A cable conduit arches over a robot's elbow and has to be held beside the motors there. There's no room for its clamp on the motor plate itself, only two M6 threads in that plate's left edge, which is 24 mm thick.

Measure from the upper thread; the other is 38 mm below it. The clamp's two M6 screws stand in a vertical line, 51 and 89 mm above the datum and 34 mm to the rear, and come through from the plate's side. Its foot is 52 high and 26 deep, and it sits on the outer face with the conduit running front to rear. When the arm stops hard the conduit pulls outward with about 50 N. The part is in plain view, in a workshop. 300 robots a year, one on each.

The plate's edge and the clamp's foot can share one plane, so a flat piece does it and no bend is needed. It is laser-cut from 3 mm S235, tumbled and painted black.

A strip 22 mm wide lies on the 24 mm edge with its two screws. Above them it slants to the rear and widens into a pad 59 mm high at its rear edge, which backs the whole 52 x 26 foot of the clamp. All corners are rounded to 6 mm, since the part is in reach of hands and cables.

The strip is weakest just above the upper screw's head, about 65 mm from the clamp's middle. There 50 N bends a section of 22 x 3 mm with 3.3 N m, roughly 100 MPa against the steel's 235. The four holes are 6.6 mm for M6.

The part in CadQuery (millimetres):

```python
"""Elbow bracket. Its inner face lies on XY; X points down, Y to the rear and Z outward, and the upper thread is at (-14, 0)."""

import cadquery as cq

M6_CLEAR = 6.6

CLAMP_SCREWS = ((0, 19), (0, -19))
ELBOW_BRACKET_SCREWS = ((-14, 0), (24, 0))
SHEET_T = 3
ELBOW_CLAMP = cq.Plane(origin=(-84, 34, SHEET_T), xDir=(0, -1, 0), normal=(0, 0, 1))

bracket = (
    cq.Workplane("XY")
    .polyline([(36, -11), (36, 11), (-30, 11), (-54, 48), (-113, 48), (-113, 16), (-70, -11)])
    .close()
    .extrude(SHEET_T)
    .edges("|Z")
    .fillet(6)
    .pushPoints(ELBOW_BRACKET_SCREWS)
    .circle(M6_CLEAR / 2)
    .cutThruAll()
    .copyWorkplane(cq.Workplane(ELBOW_CLAMP))
    .pushPoints(CLAMP_SCREWS)
    .hole(M6_CLEAR)
)

result = bracket
```
